This is the chassis box of a tabletop pendulum cart, 10 a year, used indoors; it carries motors, battery, electronics and a lid on which someone may lean with 150 N. From the middle of its underside (x along travel, z up), motor brackets screw on from below with M3 at x ±44 and ±61, y ±18 and ±29, and their leads come up at x ±70 with plugs 7.8 x 9.8 mm; a pack of four cylinders, 131.5 x 72.1 mm at most, lies across with its axes at z 26.2, under a deck held by M3 at (±70, ±32), z 48. The 156 x 116 mm lid sits at z 104 on M3 at (±69.5, ±48) and must fit one way round only, a screen, its plug at x 51, takes M3 on 102 x 55 mm about z 64.5 at -y, and a snap-in switch for a 13 x 19.4 mm cut-out, two M12 sockets and a fuse holder 22 x 11 x 30 mm go on the +y wall.

At ten a year, with this many fixings in one piece, I print it in PLA, floor down. The load is small: 150 N over some 1,600 mm² of 3 mm wall is 0.1 MPa. So the fixings shape it.

Every screw gets a brass insert, and the print is thickened to hold it. Blocks on the 4 mm floor take the bracket inserts, whose holes run right through so that no support stays in them. The same blocks widen two saddles, cut to the thickest cells, and end stops leave the pack 0.3 mm a side.

Four posts carry the deck. An 18 mm bulkhead takes the screen's inserts, in holes 7.6 mm deep, with a slot for its plug. The bulkhead, corner posts and fuse pocket stand on 45° feet, so they print without support. The wall thins to 2 mm at the switch, for its snaps.

Four small cones centre the lid, and an off-centre peg, 7 mm high, keeps a turned lid from closing.

CAD program (CadQuery, mm):

```python
"""Body."""

import cadquery as cq

WHEELBASE = 108
BODY_L, BODY_W, BODY_H, BODY_R = 156, 116, 104, 4
CORNERS = [(-1, -1), (1, -1), (-1, 1), (1, 1)]  # rear near, front near, rear far, front far
M3_SEAT = 4
LONG_INSERT = 6
SEAT_EXTRA = 1.6  # room under an insert
EDGE = 0.4  # bed chamfers and lead-ins
PLAY = 0.3  # a side, where a print holds another piece loosely
WALL, FLOOR = 3, 4
LID_SCREW_X, LID_SCREW_Y = 69.5, 48
CORNER_POST, CORNER_POST_H = (15, 17), 16
SPIGOT_D, SPIGOT_H = 4, 1.4  # cones on the corner posts that centre the lid
KEY_AT, KEY_D, KEY_H = (0, -49), 8, 7  # a peg that holds a turned lid too high for its screws
BULKHEAD, BULKHEAD_L, BULKHEAD_H = 18, 114, 66  # the thick wall behind the screen
HEADER_SLOT = (6, 42)
CRADLE_Y, CRADLE_W, CRADLE_H = 23.5, 6, 18  # two saddles for the pack
INSERT_BLOCK = (36, 20)  # where the saddles widen over the brackets
CAGE_SCREW_X, CAGE_SCREW_Y = 70, 32
LEDGE, LEDGE_H = (9, 12), 48  # four posts that carry the cage; the longest pack passes between them
LEAD_SLOT_X, LEAD_SLOT = 70.2, (8.6, 24)  # ways for the motor leads and their plugs
PANEL_Z = 86  # height of the controls in the far wall
SWITCH_X, FUSE_X, JACK_X, USB_X = 42, -2, -31, -52
FUSE_BOX = (22, 11, 30)
FUSE_STUB_D = 4
HOLSTER_WALL, HOLSTER_H = 1.6, 14  # its pocket on the far wall, which the lid shuts
FUSE_Y, FUSE_Z = BODY_W / 2 - WALL - PLAY - FUSE_BOX[1] / 2, BODY_H - 1 - FUSE_BOX[2]
SWITCH_CUT, SWITCH_PANEL = (13, 19.4), 2  # cut-out of a 21 x 15 rocker switch
PANEL_HOLE, PANEL_FLATS = 12.4, 11.4  # for the M12 necks, with two flats, of the charge and USB sockets
SCREEN_HOLES = (102, 55)
SCREEN_Z = 64.5  # its middle above the body's underside
HEADER_X = 51.3
MOTOR_Y = 49.5
FLANGE_SCREWS = [(x, depth) for x in (-7, 10) for depth in (20.5, 31.5)]
CELL_D, CELL_L, CELL_PITCH, CELL_Z = 32.2, 70.5, 32.6, 26.2  # 32700 cells
CELL_D_MAX = 32.5  # the cradle takes a row of four such cells
STRIP_T = 0.3
COVER_T = 0.5
SLEEVE_T = 0.15
PACK_L = CELL_L + 2 * (STRIP_T + COVER_T)
UP = (True, True, False)


def four(x, y):
    return [(sx * x, sy * y) for sx, sy in CORNERS]


def row(count, pitch):
    return [pitch * (k - (count - 1) / 2) for k in range(count)]


LID_SCREWS = four(LID_SCREW_X, LID_SCREW_Y)
CORNER_POSTS = four((BODY_L - CORNER_POST[0]) / 2, (BODY_W - CORNER_POST[1]) / 2)
SPIGOTS = four(BODY_L / 2 - BODY_R, BODY_W / 2 - BODY_R)
CAGE_SCREWS = four(CAGE_SCREW_X, CAGE_SCREW_Y)
SCREEN_SCREWS = four(SCREEN_HOLES[0] / 2, SCREEN_HOLES[1] / 2)
FLOOR_SCREWS = [(sx * (WHEELBASE / 2 - x), sy * (MOTOR_Y - depth)) for sx, sy in CORNERS for x, depth in FLANGE_SCREWS]

body = (
    cq.Workplane()
    .box(BODY_L, BODY_W, BODY_H, centered=UP)
    .edges("|Z")
    .fillet(BODY_R)
    .faces("<Z or >Z")
    .edges()
    .chamfer(EDGE)
)
room = (
    cq.Workplane(origin=(0, 0, FLOOR))
    .rect(BODY_L - 2 * WALL, BODY_W - 2 * WALL)
    .extrude(BODY_H)
    .cut(cq.Workplane(origin=(0, 0, FLOOR)).pushPoints(CORNER_POSTS).rect(*CORNER_POST).extrude(BODY_H))
    .edges("|Z")
    .fillet(2)
)
body = body.cut(room)

# The corner posts end in 45 degree feet
end, foot, post = BODY_L / 2 - WALL, CORNER_POST[0] - WALL, BODY_H - CORNER_POST_H
body = body.cut(
    cq.Workplane("XZ")
    .polyline([(-end, FLOOR), (end, FLOOR), (end, post - foot), (end - foot, post), (foot - end, post), (-end, post - foot)])
    .close()
    .extrude(BODY_W / 2 - WALL, both=True)
)

# Bulkhead, with a 45 degree foot, and on it the lid's key
near, low, high = -BODY_W / 2, SCREEN_Z - BULKHEAD_H / 2, SCREEN_Z + BULKHEAD_H / 2
bulkhead = (
    cq.Workplane("YZ")
    .polyline([(near + WALL, low - BULKHEAD + WALL), (near + BULKHEAD, low), (near + BULKHEAD, high), (near + WALL, high)])
    .close()
    .extrude(BULKHEAD_L / 2, both=True)
)
key = (
    cq.Workplane(origin=(*KEY_AT, high))
    .circle(KEY_D / 2)
    .extrude(BODY_H + KEY_H - high)
    .faces(">Z")
    .edges()
    .chamfer(1)
)
body = body.union(bulkhead).union(key)

# Cradle for the pack; the brackets' inserts lie in it
saddles = (
    cq.Workplane(origin=(0, 0, FLOOR))
    .pushPoints([(0, -CRADLE_Y), (0, CRADLE_Y)])
    .box(BODY_L - 2 * WALL, CRADLE_W, CRADLE_H - FLOOR, centered=UP)
)
insert_blocks = (
    cq.Workplane(origin=(0, 0, FLOOR))
    .pushPoints(four(BODY_L / 2 - WALL - INSERT_BLOCK[0] / 2, CRADLE_Y))
    .box(*INSERT_BLOCK, CRADLE_H - FLOOR, centered=UP)
)
pack_d = CELL_D + 2 * SLEEVE_T
pack = (
    cq.Workplane("XZ", origin=(0, 0, CELL_Z))
    .slot2D(3 * CELL_PITCH + 4 * (CELL_D_MAX - CELL_D) + pack_d, pack_d)
    .extrude(PACK_L / 2, both=True)
)
end_stops = (
    cq.Workplane(origin=(0, 0, FLOOR))
    .pushPoints([(0, y) for y in row(2, PACK_L + 2 * PLAY + WALL)])
    .box(4 * CELL_PITCH - 2, WALL, CRADLE_H - FLOOR, centered=UP)
)
body = body.union(saddles).union(insert_blocks).cut(pack).union(end_stops)

# Posts for the cage
body = body.union(
    cq.Workplane(origin=(0, 0, FLOOR))
    .pushPoints(four(BODY_L / 2 - WALL - LEDGE[0] / 2, CAGE_SCREW_Y))
    .box(*LEDGE, LEDGE_H - FLOOR, centered=UP)
).cut(
    cq.Workplane(origin=(0, 0, LEDGE_H))
    .pushPoints(CAGE_SCREWS)
    .circle(M3_SEAT / 2)
    .extrude(-LONG_INSERT - SEAT_EXTRA)
)

# The lid's spigots and inserts
spigot = cq.Solid.makeCone(SPIGOT_D / 2, SPIGOT_D / 2 - SPIGOT_H, SPIGOT_H)
body = body.union(
    cq.Workplane(origin=(0, 0, BODY_H))
    .pushPoints(SPIGOTS)
    .eachpoint(lambda loc: spigot.moved(loc), True)
).cut(
    cq.Workplane(origin=(0, 0, BODY_H))
    .pushPoints(LID_SCREWS)
    .circle(M3_SEAT / 2)
    .extrude(-LONG_INSERT - SEAT_EXTRA)
)

# Floor: lead slots, and insert holes that run through so that no support stays in them
body = body.cut(cq.Workplane().pushPoints(FLOOR_SCREWS).circle(M3_SEAT / 2).extrude(CRADLE_H))
body = body.cut(
    cq.Workplane()
    .pushPoints([(-LEAD_SLOT_X, 0), (LEAD_SLOT_X, 0)])
    .rect(*LEAD_SLOT)
    .extrude(FLOOR)
    .edges("|Z")
    .fillet(1.5)
)
body = (
    body.edges("<Z")
    .filter(
        lambda e: abs(abs(e.Center().x) - LEAD_SLOT_X) < LEAD_SLOT[0] / 2 + 0.1
        and abs(e.Center().y) < LEAD_SLOT[1] / 2 + 0.1
    )
    .chamfer(2 * EDGE)
)

# Screen: inserts, and the slot for its plug
body = body.cut(
    cq.Workplane("XZ", origin=(0, near, SCREEN_Z))
    .pushPoints(SCREEN_SCREWS)
    .circle(M3_SEAT / 2)
    .extrude(-LONG_INSERT - SEAT_EXTRA)
)
slot = (
    cq.Workplane("XZ", origin=(HEADER_X - 0.4, near, SCREEN_Z))
    .rect(*HEADER_SLOT)
    .extrude(-BULKHEAD)
    .edges("|Y")
    .chamfer(2.4)
)
body = body.cut(slot)

# Far wall: switch, charge socket and USB socket
sockets = (
    cq.Workplane("XZ", origin=(0, BODY_W / 2, PANEL_Z))
    .pushPoints([(JACK_X, 0), (USB_X, 0)])
    .circle(PANEL_HOLE / 2)
    .extrude(WALL)
    .intersect(cq.Workplane("XZ", origin=(0, BODY_W / 2, PANEL_Z)).rect(BODY_L, PANEL_FLATS).extrude(WALL))
)
switch = cq.Workplane("XZ", origin=(SWITCH_X, BODY_W / 2, PANEL_Z)).rect(*SWITCH_CUT).extrude(WALL)
relief = WALL - SWITCH_PANEL
switch_relief = (
    cq.Workplane("XZ", origin=(SWITCH_X, BODY_W / 2 - SWITCH_PANEL, PANEL_Z))
    .rect(SWITCH_CUT[0] + 2, SWITCH_CUT[1] + 4)
    .workplane(offset=relief)
    .rect(SWITCH_CUT[0] + 2 + 2 * relief, SWITCH_CUT[1] + 4 + 2 * relief)
    .loft()
)
body = body.cut(sockets).cut(switch).cut(switch_relief)

# Holster for the fuse holder, on a 45 degree foot, with a slot for each lead
length, width = FUSE_BOX[0] + 2 * PLAY, FUSE_BOX[1] + 2 * PLAY
back, out, sole = BODY_W / 2 - WALL, width + HOLSTER_WALL, FUSE_Z - HOLSTER_WALL
holster = (
    cq.Workplane("YZ", origin=(FUSE_X, 0, 0))
    .polyline([(back, sole - out), (back, FUSE_Z + HOLSTER_H), (back - out, FUSE_Z + HOLSTER_H), (back - out, sole)])
    .close()
    .extrude(length / 2 + HOLSTER_WALL, both=True)
)
pocket = cq.Workplane(origin=(FUSE_X, FUSE_Y, FUSE_Z)).box(length, width, HOLSTER_H, centered=UP)
lead_slots = cq.Workplane(origin=(FUSE_X, FUSE_Y, FUSE_Z)).box(
    length + 2 * HOLSTER_WALL, FUSE_STUB_D + 2 * PLAY, HOLSTER_H, centered=UP
)
body = body.union(holster).cut(pocket).cut(lead_slots)

result = body
```
